Spacers hold a guard plate beside each track of a small robot. Two of the three on each side also carry a plastic block that backs the track, and one serves as a stop for the track's tension screw. One design serves all places.

- The hull wall is the datum. An M4 stud stands 9.5 mm out of it.
- The guard plate's inner face is 52 mm from the wall. Its holes are 4.5 mm, for M4 screws.
- The block is 38 mm wide with 11 mm bores. It sits against the guard plate and must slide off once that is removed.
- The tension screw lies 6 mm from the wall. Its 7 mm hexagon head pushes sideways on the post, 6 mm from the post's axis, with up to 250 N.
- Load through the block: 100 N a post, in mid-block.
- Wet grit; 900 a year.

Hexagon bar, 12 mm across flats, supplies two things without milling: a stop for the tension screw, 6 to 7 mm from the axis whichever way the thread tightens, and a grip for the spanner that tightens the post on its stud. 6061 is light and turns well at 900 a year.

The hexagon is kept for the first 13.7 mm, which covers the screw's whole head. The rest is turned to a 10.8 mm pin, 38.3 mm long. The 38 mm block slides over it with 0.2 mm in its bore and is held between shoulder and plate with 0.3 mm of end play, so the plate screws clamp the post and not the plastic.

With 100 N in mid-block the pin's root sees 1,900 N mm, about 15 MPa. At the wall the lever is 32.7 mm, and the stud holds it with 3,270 / 6 = 545 N.

Both ends are tapped M4, 12 mm deep. The outer edge is chamfered to lead the block on.

CAD program (build123d, mm):

```python
"""Plate post."""

import math
from build123d import *

THREAD_PITCH = {3: 0.5, 4: 0.7, 6: 1}
LEAD_IN = 0.5
DRILL_POINT = 118
WIDTH = 241
SHEET_T = 2.5  # the guard plate's thickness
HULL_W = 127
WALL_X = HULL_W / 2
PLATE_INSET = 2.5
POST_AF, POST_THREAD_L, POST_PIN_D, POST_PIN_L = 12, 12, 10.8, 38.3
POST_L = WIDTH / 2 - PLATE_INSET - SHEET_T - WALL_X
UP = (Align.CENTER, Align.CENTER, Align.MIN)
DOWN = (Align.CENTER, Align.CENTER, Align.MAX)


def blind_hole(diameter, depth, thread=0, thread_depth=0):
    """A drilled hole from z = 0 down, with the drill's point, and its thread at the major diameter."""
    point = diameter / 2 / math.tan(math.radians(DRILL_POINT / 2))
    with BuildPart() as hole:
        with BuildSketch(Plane.XZ):
            Polygon((0, 0), (0, -depth - point), (diameter / 2, -depth), (diameter / 2, 0), align=None)
        revolve(axis=Axis.Z)
        if thread:
            Cylinder(thread / 2, thread_depth, align=DOWN)
    return hole.part


def tapped_hole(thread, depth):
    pitch = THREAD_PITCH[thread]
    return blind_hole(thread - pitch, depth + 3 * pitch, thread, depth)


thread = tapped_hole(4, POST_THREAD_L)
with BuildPart() as post:
    with BuildSketch():
        RegularPolygon(POST_AF / 2, 6, major_radius=False)
    extrude(amount=POST_L - POST_PIN_L)
    Cylinder(POST_PIN_D / 2, POST_L, align=UP)
    chamfer(post.edges().group_by(Axis.Z)[-1], LEAD_IN)
    with Locations(Pos(0, 0, POST_L), Rot(180, 0, 0)):
        add(thread, mode=Mode.SUBTRACT)

result = post.part
```
